We need the upright plate that closes the foot end of a wheeled frame for welding plastic pipe in the trench, in rain and mud. Datum: the floor under the pipe axis, y to the rear, z up, in mm.

- Pipe: axis at z 428, up to 315 diameter and 0.6% over, laid in from the front over a 408 high sill.
- Two guide rods end in 23.96 pilots at (-203.2, 319.9) and (195.2, 549.9). Both slide lengthwise. The rear one also needs 3 of float each way along a line rising 30° to the rear, because the clamps space the rods.
- Welded to the inner face: two 35 square tubes at (±147, 165.5) and a 25 round tube at (222, 335).
- Outside: a foot on two M8 screws at (±75, 165), and a handle fork on one M8 at (190, 465), with 4 mm dowels 8.5 above and below it that enter 5.

The rods bring 1.2 kN together, the handle 450 N. We build 400 a year.

One flat plate can reach every point on the list, so I laser-cut it from 10 mm S235, which welds readily to the tubes, and powder-coat it.

The cradle has a radius of 161 mm. A pipe 0.6% over size measures 158.4 mm in radius, which leaves 2.6 mm. The front horn stops at 360 mm, below the sill, while the rear horn climbs to 594 mm to hold the higher rod. The lower edge lies at 144 mm and the sides at ±168 mm, so a ledge of about 4 mm is left round the square tubes for the weld.

The front pilot gets a round 24 mm hole. The rear one gets a slot 24.1 mm wide and 30.1 mm long, tilted 30°, which gives the 3 mm each way. Both are milled after welding, since welding pulls the plate. The slot carries nothing along its tilt, so the front hole takes all of the 1200·sin 30° = 600 N that pull that way, and half of the 1200·cos 30° = 1039 N square to it: √(600² + 520²) = 794 N. That presses with only 794/(24·10) = 3.3 N/mm², and the rear pilot with less, so neither needs a bush.

The dowel holes are 6 mm deep and stay blind.

The part in OpenSCAD (millimetres):

```openscad
// Foot end plate.

$fn = 96;
eps = 0.01;

AXIS_Z = 428;
TILT = 30;
ROD_U = 230;
ROD_V = 8;
SIDES = [-1, 1];  // front, rear
DRILL_POINT = 0.3;  // of the drill's diameter
CLEAR_8 = 9;
PLATE_T = 10;
CRADLE_R = 161;  // clears the largest pipe
PLATE_BOTTOM = 144;
PLATE_HALF = 168;
FRONT_HORN_Y = -242;
FRONT_HORN_TOP = 360;
FRONT_HORN_KNEE = 290;
REAR_HORN_Y = 238;
REAR_HORN_TOP = 594;
REAR_HORN_KNEE = 320;
REAR_HORN_BEVEL = [28, 15];
WAIST_Z = 190;
WAIST_R = 170;
PLATE_CORNER = 3;
FOOT_BOLT_Y = 75;
FOOT_BOLT_Z = 165;
HANDLE_AT = [190, 465];
DOWEL_D = 4;
DOWEL_AT = 8.5;
DOWEL_HOLE = 6;
DOWELS = [for (side = SIDES) side * DOWEL_AT];
CAP_PILOT_D = 24;
CAP_FLOAT = 3;
FLOAT_PLAY = 0.1;

// The frame's y and z of a place that lies u along the line rising by TILT to the rear
// through the pipe axis, and v square to that line, upward.
function in_bed(u, v) = [
    u * cos(TILT) - v * sin(TILT),
    AXIS_Z + u * sin(TILT) + v * cos(TILT)
];

ROD_HOLES = [for (side = SIDES) in_bed(side * ROD_U, ROD_V)];

// Points of an arc, about one per degree.
function arc(centre, r, from, to) =
    let (n = ceil(abs(to - from)))
    [for (i = [0:n]) let (a = from + (to - from) * i / n) centre + r * [cos(a), sin(a)]];

// Points of an arc from a to b that bulges to the left.
function radius_arc(a, b, r) =
    let (
        chord = b - a,
        half = norm(chord) / 2,
        centre = (a + b) / 2 + [chord[1], -chord[0]] / norm(chord) * sqrt(r * r - half * half),
        p = a - centre,
        q = b - centre
    )
    arc(centre, r, atan2(p[1], p[0]), atan2(q[1], q[0]));

module blind_hole(d, depth) {
    rotate_extrude()
        polygon([[0, -eps], [d / 2, -eps], [d / 2, depth], [0, depth + DRILL_POINT * d]]);
}

module outline() {
    front_top = [FRONT_HORN_Y, FRONT_HORN_TOP];
    rear_top = [CRADLE_R, REAR_HORN_TOP];
    knees = [[FRONT_HORN_Y, FRONT_HORN_KNEE], [REAR_HORN_Y, REAR_HORN_KNEE]];
    bevel = [
        [REAR_HORN_Y, REAR_HORN_TOP - REAR_HORN_BEVEL[1]],
        [REAR_HORN_Y - REAR_HORN_BEVEL[0], REAR_HORN_TOP]
    ];
    lip_angle = -180 + asin((AXIS_Z - FRONT_HORN_TOP) / CRADLE_R);

    // The sides run on below the floor edge, which is cut after rounding to keep its corners sharp.
    foot = [-PLATE_HALF, PLATE_BOTTOM];
    below = foot + (foot - knees[0]) * 0.1;

    difference() {
        offset(r = PLATE_CORNER) offset(delta = -PLATE_CORNER)
            polygon(concat(
                [front_top, knees[0], below, [PLATE_HALF, below[1]]],
                radius_arc([PLATE_HALF, WAIST_Z], knees[1], WAIST_R),
                bevel,
                [rear_top],
                arc([0, AXIS_Z], CRADLE_R, 0, lip_angle)
            ));
        translate([-PLATE_HALF - 10, PLATE_BOTTOM - 50])
            square([2 * PLATE_HALF + 20, 50]);
    }
}

// The cradle with its two pilot holes, drawn lying flat: x and y here are the frame's y and z,
// from the floor under the pipe axis. The outer face is at z = 0, the inner one at z = PLATE_T.
module end_plate(pilot, travel) {
    linear_extrude(PLATE_T)
        difference() {
            outline();
            translate(ROD_HOLES[0])
                circle(d = pilot);  // H7
            translate(ROD_HOLES[1])
                rotate(TILT)
                    hull()
                        for (side = SIDES)
                            translate([side * travel, 0])
                                circle(d = pilot + FLOAT_PLAY);
        }
}

difference() {
    end_plate(CAP_PILOT_D, CAP_FLOAT);

    for (at = [HANDLE_AT, for (side = SIDES) [side * FOOT_BOLT_Y, FOOT_BOLT_Z]])
        translate([at[0], at[1], -eps])
            cylinder(d = CLEAR_8, h = PLATE_T + 2 * eps);

    for (y = DOWELS)
        translate([HANDLE_AT[0], HANDLE_AT[1] + y, 0])
            blind_hole(DOWEL_D, DOWEL_HOLE);
}
```
